- Job: the base plate of a small indoor robot. It joins two wheel drives, a caster, a battery and four posts that carry an upper deck.
- Datum: middle of the plate, x toward the caster.
- Drive brackets below: M3 screws at x = -84.25 and -59.75, y = ±58.
- Caster below, plate 38 × 70 mm: 1/4-20 bolts at x = 82.75 and 107.25, y = ±28.
- Posts: 1/4-20 bolts at (±120.5, ±95).
- Lead grommets for 8 mm holes at (-30, ±8).
- Tyres turn 1.8 mm below the plate, out to y = ±100.5, and must be covered.
- Battery, 0.33 kg, near the middle. The axle is at x = -72 and the caster touches the floor at x = 114.
- Later equipment bolts down between x = 16 and 76.
- Loads: 20 N up at a wheel, y = ±91; 17 N down at a post.
- One a year.

Brackets, caster and posts bolt to one flat face, so this is a laser-cut sheet with all its holes made in the same cut. I choose 5052-H32 aluminium to keep it light.

The outline is 254 × 203 mm. It covers the tyres by 1 mm a side and leaves 3.2 mm of metal outside the post holes.

Thickness is 1.21 mm. Under the battery's 3.2 N, over 186 mm between axle and caster, it sags about 0.2 mm. The worst place is beside the caster plate: 17 N at a post, 60 mm away, gives 1,020 N mm. Carried by a strip only as wide as that plate, 38 mm, this makes 110 MPa, about 60% of yield.

Holes are 3.4 mm for M3, 6.6 mm for 1/4-20 and 8 mm for the grommets. Four spare 4 mm holes at (22, ±12) and (73, ±14) serve later equipment. There is also a 3 mm hole at (-53, -76).

The part in build123d (millimetres):

```python
"""Lower deck."""

from build123d import *

CUT = Mode.SUBTRACT
SIDES = (-1, 1)  # near, far


def corners(length, width, about=(0, 0)):
    return [(about[0] + i * length / 2, about[1] + j * width / 2) for j in SIDES for i in SIDES]


deck_length, deck_width, deck_corner = 254, 203, 2
lower_t = 1.21
m3_clear, bolt_clear = 3.4, 6.6
bolt_places = corners(241, 190)
axle_x = -72
bracket_pitch, bracket_screw_y = 24.5, 58
bracket_screws = [(axle_x + i * bracket_pitch / 2, j * bracket_screw_y) for j in SIDES for i in SIDES]
swivel_x = 95
caster_pattern = (24.5, 56)
caster_bolts = corners(*caster_pattern, (swivel_x, 0))
wire_holes = [(-30, -8), (-30, 8)]
wire_hole_d = 8
spare_holes = [(22, -12, 4), (22, 12, 4), (73, -14, 4), (73, 14, 4), (-53, -76, 3)]
lower_holes = [
    *((*p, m3_clear) for p in bracket_screws),
    *((*p, wire_hole_d) for p in wire_holes),
    *spare_holes,
    *((*p, bolt_clear) for p in caster_bolts + bolt_places),
]


def plate_outline(holes):
    with BuildSketch() as plate:
        RectangleRounded(deck_length, deck_width, deck_corner)
        for x, y, d in holes:
            with Locations((x, y)):
                Circle(d / 2, mode=CUT)
    return plate.sketch


with BuildPart() as deck:
    extrude(plate_outline(lower_holes), lower_t)

result = deck.part
```
